- Soft cover for the moving handle of a one-hand squeeze tool; the palm presses here with up to 500 N.
- Datum (mm): x along the handle's end from the grip's mouth region, z up, away from the other handle.
- Handle end: a T, with a flange on top, 4.6 to 3.3 thick, and a web 6.6 wide below it. It tapers from 15.0 wide x 11.4 high at x = 4 to 11.2 x 6.2 at x = 97; the flange is 12.8 wide at x = 60 and 11.8 at x = 64. It has three barbs above and three below, each 0.8 high. The grip must stay on without other parts.
- A wire latch loop hinges at x = 85, z = -33.9. Its inside is 18.4 wide and reaches 41.4 from the hinge, with corners of 6.7 radius at that end. It rests across the grip at x = 85 and must not swing off over the end until the handles are squeezed.
- The hand must not slide forward.
- Greasy hands, workshop use. 20,000 a year.

A soft TPE moulding can stretch over the barbs and close behind them, so it needs no glue or screw. The socket is 0.2 mm smaller than the handle above and below, and at the flange's sides as far as x = 60. From there to x = 87 the flange has up to 0.2 mm of play at each side. The socket tapers with the handle, which lets the side core draw out of the mould. It does not follow the T: beside the web it leaves a hollow on each side, 4.0 mm wide at x = 4 and 2.2 mm at x = 97. The soft walls can give there, but the palm presses on the flange.

The grip is 20 mm wide at the mouth, with about 2.6 mm of wall at the sides, and narrows to 15.6 mm at the end. Where the latch loop lies it is 16.4 mm wide, so the 18.4 mm loop passes round it while the handles are squeezed. When they are let go, the grip's shoulders come to rest in the loop's bends.

The latch also sets the shape of the end. The crown under the loop is 40.1 mm from the loop's hinge, but the end's upper corner is 41.7 mm away. The loop reaches only 41.4 mm, so it catches there until a squeeze brings the handle down.

A horn near the mouth rises 18.8 mm above the axis and stops the hand from sliding forward.

CAD program (CadQuery, mm):

```python
"""Upper grip."""

import cadquery as cq
from math import cos, radians, sin, tan

FORGE_DRAFT = 6
FORGE_EDGE = 1.2
LEVER_TANG = [(4, 5.7, 7.5), (97, 3.1, 5.7)]  # x, half height, half width in the grip's frame
UPPER_MOUTH = (-1.7, -11)
UPPER_OUTLINE = [
    (-6, 8.5), (2, 8.3), (9, 8.1), (13, 8.7), (16, 11.2), (17.3, 14.5), (18.5, 17.7), (21.2, 18.8), (23.8, 17.4),
    (25.1, 14), (27.7, 10), (33, 7.7), (40, 7.6), (54, 7.7), (71, 7.1), (88, 6), (97, 5.3), (100, 5), (101.3, 4),
    (102, 0.3), (101.3, -3.4), (100, -4.4), (97, -4.7), (88, -4.8), (76, -5), (54, -5.7), (30, -7.2), (10, -8.4), (-6, -9)]
GRIP_LENGTH, GRIP_FLAT = 103, (6.8, 3.7)  # half height of the flat sides at mouth and end
MOUTH_HALF, MOUTH_BEVEL = 7, 4
UPPER_HALF = (10, 7.8)
GRIP_TIGHT = 0.2


def between(a, b, share):
    return a + (b - a) * share


def taper_at(rows, share):
    """The row that lies this share of the way between a taper's two ends."""
    return [between(a, b, share) for a, b in zip(*rows)]


def mouth_waste(x, slant):
    """All that lies before a grip's slanted mouth, whose upper and lower lips are bevelled."""
    side = [(0, MOUTH_HALF), (MOUTH_BEVEL, MOUTH_HALF + MOUTH_BEVEL), (MOUTH_BEVEL, 60), (-60, 60)]
    return (
        cq.Workplane("XZ", origin=(x, 0, 0))
        .transformed(rotate=(0, 0, -slant))
        .polyline(side + [(u, -v) for u, v in side[::-1]])
        .close()
        .extrude(60, both=True)
        .edges("|Y")
        .fillet(2)
    )


def grip_outside(points, halves, mouth):
    """Flat sides that round over to the outline on the parting."""
    lengths = [0]
    for a, b in zip(points, points[1:]):
        lengths.append(lengths[-1] + (cq.Vector(b) - cq.Vector(a)).Length)
    sections = []
    for turn in range(-90, 91, 15):
        full, row = cos(radians(turn)), []
        for x, z in points:
            share = x / GRIP_LENGTH
            flat = z * min(0.8, between(*GRIP_FLAT, share) / abs(z))
            x -= (1 - full) * share**4
            row.append(cq.Vector(x, between(*halves, x / GRIP_LENGTH) * sin(radians(turn)), between(flat, z, full)))
        sections.append(cq.Wire.assembleEdges([
            cq.Edge.makeSpline(row, parameters=lengths),
            cq.Edge.makeLine(row[-1], row[0]),
        ]))
    return cq.Workplane(obj=cq.Solid.makeLoft(sections)).cut(mouth_waste(*mouth))


def socket_rows(tang):
    """A tang's taper, a little tight, from before the mouth to the tip."""
    rows = [taper_at(tang, share) for share in (-0.1, 1)]
    return [(x, high - GRIP_TIGHT, half - GRIP_TIGHT) for x, high, half in rows]


def upper_socket():
    sections = []
    for x, high, half in socket_rows(LEVER_TANG):
        roof = high - half * tan(radians(FORGE_DRAFT))
        section = (
            cq.Sketch()
            .polygon([(0, high), (half, roof), (half, -roof), (0, -high), (-half, -roof), (-half, roof), (0, high)])
            .vertices("<X or >X")
            .fillet(FORGE_EDGE)
            .reset()
        )
        sections.append(section.moved(cq.Location((0, 0, x))))
    return cq.Workplane("YZ").placeSketch(*sections).loft()


def upper_grip_outside():
    return grip_outside(UPPER_OUTLINE, UPPER_HALF, UPPER_MOUTH)


result = upper_grip_outside().cut(upper_socket())
```
